Needed: the cover for a hollow, wheel-shaped base block of a magnetic toy robot, 100,000 a year. Datum: middle of the block's floor edge, x along the block, y up, z = 0 at the tub's edge and positive away from the tub.

- The tub is 58 x 31 mm with half-round ends. A slot 18.5 mm wide runs from y = 0 up to y = 15.5; its corners are rounded, by 1.35 mm at the mouth and 1.6 mm at the top.
- Inside its edge, 0.5 mm in from the outline, runs a step 0.7 mm deep. Hexagon sockets, 2.15 mm across flats, lie at (±18.5, 15.5).
- Two 1 mm ribs, 12.3 mm apart, stand either side of x = 0 above the slot and end at the step's floor.
- Between them a disc magnet, 11.5 x 4.5 mm, centred at (0, 23.25), rests on a stop at z = -9.75. It must stay there and still roll.
- The tub is 15.8 mm thick, and the closed block slides into an 18.5 mm slot.
- The magnet stays shut in for the toy's life, through drops and chewing.

The outline follows the tub, so the thickness and the hold on the magnet are what remain to design. The lid is ABS, injection moulded in a straight-pull mould, and welded ultrasonically because nothing may reopen it.

It stands 1.2 mm proud of the tub, which makes the block 17 mm thick and leaves 1.5 mm of play in the slot. A tongue 0.6 mm high covers the whole inside, so the sunken face is 1.2 mm thick within a rim 1.4 mm wide.

Under the tongue runs a weld ridge 0.5 mm high. It follows the edge and both ribs, and so closes a loop of its own round the magnet.

Two crossed ribs, 8 mm long, reach down to z = -4.85. That leaves 4.9 mm for the 4.5 mm disc, which cannot wander but can roll. Pins of 2.2 mm, which reach down to z = -6.3 and so stand 5.7 mm below the tongue, press into the sockets with 0.05 mm of grip and back up the weld.

CAD program (CadQuery, mm):

```python
"""Wheel pin half."""

from math import atan, degrees, radians, tan
import cadquery as cq

WALL = 1.6  # the block's side wall, along which the seam runs
FIELD_WALL = 1.2  # in the flat blocks' sunken faces
RIB = 1.0
DRAFT = 1
FINE_DRAFT = 0.6  # on ribs, in bores and on the faces where blocks meet
LEAD_IN = 0.3  # on every pin, socket and magnet cell
LIP = 0.5  # outside the step
STEP_DEPTH = 0.7
SEAM_PLAY = 0.1  # a side
RIDGE, RIDGE_FLANK = 0.5, 0.3  # height, and run of each flank
WELD_FILM = 0.1
TONGUE_WIDTH = WALL - LIP - SEAM_PLAY
TONGUE_HEIGHT = STEP_DEPTH - WELD_FILM
PIN_D = 2.2
PIN_LENGTH = 6.3
DISC_LENGTH = 4.5
MAGNET_PLAY = 0.4
BLOCK_T = 17
RIM_WIDTH = 1.4
RIM_HEIGHT = 0.6
RIM_R, RIM_INNER_R = 0.7, 0.4
BASE_H = 31
WHEEL_LENGTH = 58
BASE_CORNER_R = 1.35
SLOT_WIDTH = 18.5
SLOT_R = 1.6
LID_EDGE = RIM_HEIGHT + FIELD_WALL - TONGUE_HEIGHT  # from the block's face to its seam
DISC_CELL = BASE_H / 2 - 2 * WALL  # square, between the bridge's walls and two ribs
CROSS_SPAN = 8  # of the ribs that keep the disc in the block's middle
WHEEL_POST = (18.5, 15.5)
BASE_SEAM_Z = BLOCK_T / 2 - LID_EDGE  # from a base block's middle
WHEEL_DISC = (0, BASE_H * 3 / 4)


def pair(place):
    x, y = place
    return [(x, y), (-x, y)]


def outline(z, inset, corner_r=0):
    """The wheel block's outline at height z, moved inward; corner_r rounds the corners at the slot's mouth."""
    end_x = (WHEEL_LENGTH - BASE_H) / 2
    end_r = BASE_H / 2 - inset
    side_x = SLOT_WIDTH / 2 + inset
    arc_x = SLOT_WIDTH / 2 - SLOT_R
    arc_y = BASE_H / 2 - SLOT_R
    bridge_y = BASE_H / 2 + inset

    plan = (
        cq.Workplane("XY", origin=(0, 0, z))
        .moveTo(-end_x, BASE_H - inset)
        .threePointArc((-end_x - end_r, BASE_H / 2), (-end_x, inset))
        .lineTo(-side_x - corner_r, inset)
    )
    if corner_r:
        plan = plan.tangentArcPoint((-side_x, inset + corner_r), relative=False)
    plan = (
        plan.lineTo(-side_x, arc_y)
        .tangentArcPoint((-arc_x, bridge_y), relative=False)
        .lineTo(arc_x, bridge_y)
        .tangentArcPoint((side_x, arc_y), relative=False)
        .lineTo(side_x, inset + corner_r)
    )
    if corner_r:
        plan = plan.tangentArcPoint((side_x + corner_r, inset), relative=False)
    return (
        plan.lineTo(end_x, inset)
        .threePointArc((end_x + end_r, BASE_H / 2), (end_x, BASE_H - inset))
        .close()
    )


def slab(depth, taper):
    """One side of a flat block: drafted side wall, rounded rim and sunken field."""
    part = outline(0, 0, BASE_CORNER_R).extrude(depth, taper=taper).faces(">Z").edges().fillet(RIM_R)
    field = outline(depth - RIM_HEIGHT, RIM_WIDTH + depth * tan(radians(taper))).extrude(RIM_HEIGHT)
    part = part.cut(field)
    rim = part.faces(">Z").val()
    return part.newObject(rim.innerWires()[0].Edges()).fillet(RIM_INNER_R)


def weld_ridge():
    """The ridge under the tongue's edge, with two strips across the bridge beside the disc's cell."""
    flank = degrees(atan(RIDGE_FLANK / RIDGE))
    edge = WALL - TONGUE_WIDTH
    width = TONGUE_WIDTH - LEAD_IN
    tip_width = width - 2 * RIDGE_FLANK
    tip_inset = edge + RIDGE_FLANK + tip_width

    ring = outline(-TONGUE_HEIGHT, edge, WALL - edge).extrude(-RIDGE, taper=flank)
    opening = outline(-TONGUE_HEIGHT - RIDGE, tip_inset, WALL - tip_inset).extrude(RIDGE, taper=flank)
    strips = (
        cq.Workplane("XY", origin=(0, 0, -TONGUE_HEIGHT))
        .pushPoints(pair((DISC_CELL / 2 + (LEAD_IN + RIB) / 2, WHEEL_DISC[1])))
        .rect(RIB - LEAD_IN, BASE_H / 2 - 2 * edge - tip_width)
        .extrude(-RIDGE, taper=flank)
    )
    return ring.cut(opening).union(strips)


def cross(place, height):
    """Two crossed ribs, on whose tips a disc lies; they widen toward the shell by the draft."""
    growth = 2 * height * tan(radians(FINE_DRAFT))
    root = cq.Workplane("XY", origin=(*place, 0))
    along = root.rect(CROSS_SPAN + growth, RIB + growth).extrude(-height, taper=FINE_DRAFT)
    across = root.rect(RIB + growth, CROSS_SPAN + growth).extrude(-height, taper=FINE_DRAFT)
    return along.union(across)


# The tongue with its weld ridge, and the pins
tongue = outline(-TONGUE_HEIGHT, WALL - TONGUE_WIDTH, TONGUE_WIDTH).extrude(TONGUE_HEIGHT)
pins = (
    cq.Workplane("XY")
    .pushPoints(pair(WHEEL_POST))
    .circle(PIN_D / 2)
    .extrude(-PIN_LENGTH, taper=FINE_DRAFT)
)
lid = (
    slab(LID_EDGE, DRAFT)
    .union(tongue)
    .union(weld_ridge())
    .union(pins)
    .faces("<Z")
    .edges()
    .chamfer(LEAD_IN)
)

# The disc lies deep in the tub, between two ribs across the bridge, and no seam passes over it
half_room = (DISC_LENGTH + MAGNET_PLAY) / 2
result = lid.union(cross(WHEEL_DISC, BASE_SEAM_Z - half_room))
```
